- Seven thin cables pass through a slot in a drone's 2 mm aluminium hatch. This part keeps them off the cut edge and holds a foam seal round them.
- Hatch slot: 35.5 x 10.5 mm, with 3.75 mm corners.
- Largest plug to pass, before the seal goes in: 31 x 4.6 mm.
- Seal: 2.5 mm thick, pressed in by hand.
- Room above the hatch: 40 mm between the battery boxes, and 22 mm between the units in front and behind.
- It stays on the hatch when that is lifted.
- 100 a year, used outdoors.

The part is a flanged collar. With 100 a year and hardly any load, printed PA12 costs no tooling, and its edge doesn't cut insulation.

The opening is 32 x 7 mm, which lets the 31 x 4.6 mm plug through. A 1.5 mm wall brings the outside to 35 x 10 mm, so 0.25 mm remains all round in the slot for glue.

On top, a flange of 38 x 13 mm, 1.5 mm thick, rests on the hatch. It covers the glue gap and fits between the boxes with 1 mm to spare on each side. Below, the collar stands 1.5 mm out of the 2 mm sheet, so a cable that bends away sharply still can't reach the metal edge.

From end to end the opening is 5 mm long, twice the seal's thickness, so the foam sits wholly inside. Both mouths have 0.5 mm chamfers, for the cables and to start the seal.

The model, in FreeCAD:

```python
"""Loom guard. Keeps the signal cables off the hatch's edge"""

import FreeCAD as App
import Part
from FreeCAD import Vector

LEAD_IN = 0.5
PLATE_T = 2
LOOM_SLOT, LOOM_SLOT_CORNER, LOOM_GUARD_WALL = (32, 7), 2, 1.5  # passes the plugs of the units on the deck


def round_loom_slot(margin, bottom, top):
    length, width = LOOM_SLOT[0] + 2 * margin, LOOM_SLOT[1] + 2 * margin
    slot = Part.makeBox(length, width, top - bottom, Vector(-length / 2, -width / 2, bottom))
    corners = [e for e in slot.Edges if e.BoundBox.ZLength > (top - bottom) / 2]
    return slot.makeFillet(LOOM_SLOT_CORNER + margin, corners)


guard = round_loom_slot(2 * LOOM_GUARD_WALL, 0, LOOM_GUARD_WALL)
guard = guard.fuse(round_loom_slot(LOOM_GUARD_WALL, -PLATE_T - LOOM_GUARD_WALL, 0))
guard = guard.cut(round_loom_slot(0, -2 * PLATE_T, 2 * PLATE_T)).removeSplitter()

ends = (-PLATE_T - LOOM_GUARD_WALL, LOOM_GUARD_WALL)
slot_edges = [
    e
    for e in guard.Edges
    if min(abs(e.CenterOfMass.z - z) for z in ends) < 0.01
    and abs(e.CenterOfMass.x) < LOOM_SLOT[0] / 2 + 0.01
    and abs(e.CenterOfMass.y) < LOOM_SLOT[1] / 2 + 0.01
]
result = guard.makeChamfer(LEAD_IN, slot_edges)
Part.show(result)
```
